Behind each ankle of our small walking robot the foot needs a second bearing, so that the servo in front doesn't carry it alone. This part is the rear of the leg and holds that bearing.

All heights are from the ankle axis:
- An aluminium sleeve, 6 mm outside and 6 mm long, lies on the axis. It belongs to the foot and turns 60° each way in this part. A 7 mm washer closes its front end.
- The foot's upper face is 17.5 mm below.
- The hip plate's underside is 43 mm above. It has two pockets, 3.3 mm square and 1.8 mm deep, 5.3 mm either side of centre. An M3 screw comes down midway between them and ends 7 mm below the underside.

The leg is 17 mm wide. When a pupil leans on the robot, 37 N presses down on the sleeve. It runs dry and indoors. 10,000 a year.

The load is small and the movement slow, so the plate itself can be the bearing. With 37 N on a 6 mm sleeve in a 3 mm plate, the pressure is 37 / (6 × 3) = 2 MPa. A separate bush would add a part for no gain.

The hole is 6.3 mm. Its 0.3 mm of play lets the sleeve turn freely even if the front and rear of the leg aren't quite in line. Beside it 5.3 mm of plastic remains on each side.

The plate is moulded in ABS, 17 mm wide and 55 mm high. Its top edge has two tabs for the hip plate's pockets and a T-slot for an M3 nut. The nut pocket narrows to 5.2 mm between two ribs. A full M3 nut measures 5.5 mm and presses each rib back by 0.15 mm. But a standard one may measure only 5.32 mm, and the ribs still grip that by 0.12 mm; in a 5.4 mm gap it would sit 0.08 mm loose and could fall out before the screw catches it. The lower end reaches 12 mm below the axis, and its rounded corners pass the rolling foot with about 4 mm to spare.

The model, in CadQuery:

```python
"""Leg rear, drawn lying flat: the ankle axis is the z axis, and y points up the leg."""

import cadquery as cq

PLATE_T = 2.5  # blue and yellow plates
LEG_T = 3  # red plates
EDGE_R = 0.6  # round on the rim of every plate
M3_NUT_AF, M3_NUT_H = 5.5, 2.4
SERVO_UP = 4.3
CAP_H = 4
CAP_TOP = SERVO_UP + CAP_H
SPLINE_H = 3
HORN_FLOOR = 1.2
HORN_TOP = CAP_TOP + SPLINE_H + HORN_FLOOR
TORSO_H = 105
TORSO_Z = 130  # middle, above the floor
ROOM_Z = TORSO_H / 2 - PLATE_T
ANKLE_Z = 21.5
LEG_TOP_Z = TORSO_Z - ROOM_Z - HORN_TOP
LEG_W, LEG_BELOW = 17, 12  # below the ankle axis
SLEEVE_D = 6
PIVOT_PLAY = 0.3
TAB_W = 3
TAB_H = 1.5
TAB_PITCH = 10.6
SLOT_W, NUT_POCKET = 3.2, (M3_NUT_AF + 0.2, M3_NUT_H + 0.2)  # T-slot for an ISO 4032 M3 nut
CRUSH_GAP, CRUSH_R = M3_NUT_AF - 0.3, 0.6  # two ribs in the pocket grip the nut's flats, which may be only 5.32 apart
LEG_NUT_DEPTH, LEG_SLOT_DEPTH = 1.6, 7.5


def round_rim(plate):
    """Rounds both edges of a plate's outline."""
    return plate.faces("|Z").edges().fillet(EDGE_R)


def tabbed_edge(plate, at, inward, nut_depth, slot_depth):
    """Two locating tabs on a plate's edge, and between them the T-slot that traps an M3 nut."""
    edge = cq.Workplane("XY", origin=(*at, 0)).transformed(rotate=(0, 0, inward - 90))
    pocket_y = nut_depth + NUT_POCKET[1] / 2
    tabs = (
        edge.center(0, (1 - TAB_H) / 2)
        .rarray(TAB_PITCH, 1, 2, 1)
        .rect(TAB_W, TAB_H + 1)
        .extrude(LEG_T)
    )
    slot = edge.rect(SLOT_W, 2 * slot_depth).extrude(LEG_T)
    pocket = edge.center(0, pocket_y).rect(*NUT_POCKET).extrude(LEG_T)
    ribs = (
        edge.center(0, pocket_y)
        .rarray(CRUSH_GAP + 2 * CRUSH_R, 1, 2, 1)
        .circle(CRUSH_R)
        .extrude(LEG_T)
    )
    return plate.union(tabs).cut(slot).cut(pocket).union(ribs)


LEG_H = LEG_TOP_Z - LEG_T - ANKLE_Z  # ankle axis to the underside of the leg's top plate


def strip(low, high, low_r, high_r):
    """Leg plate or upright, from `low` to `high` about the ankle axis."""
    return (
        cq.Workplane("XY", origin=(0, low, 0))
        .box(LEG_W, high - low, LEG_T, centered=(True, False, False))
        .edges("|Z and <Y")
        .fillet(low_r)
        .edges("|Z and >Y")
        .fillet(high_r)
    )


plate = round_rim(strip(-LEG_BELOW, LEG_H, 3, 1))
plate = tabbed_edge(plate, (0, LEG_H), -90, LEG_NUT_DEPTH, LEG_SLOT_DEPTH)
pivot = cq.Workplane("XY").circle((SLEEVE_D + PIVOT_PLAY) / 2).extrude(LEG_T)

result = plate.cut(pivot)
```
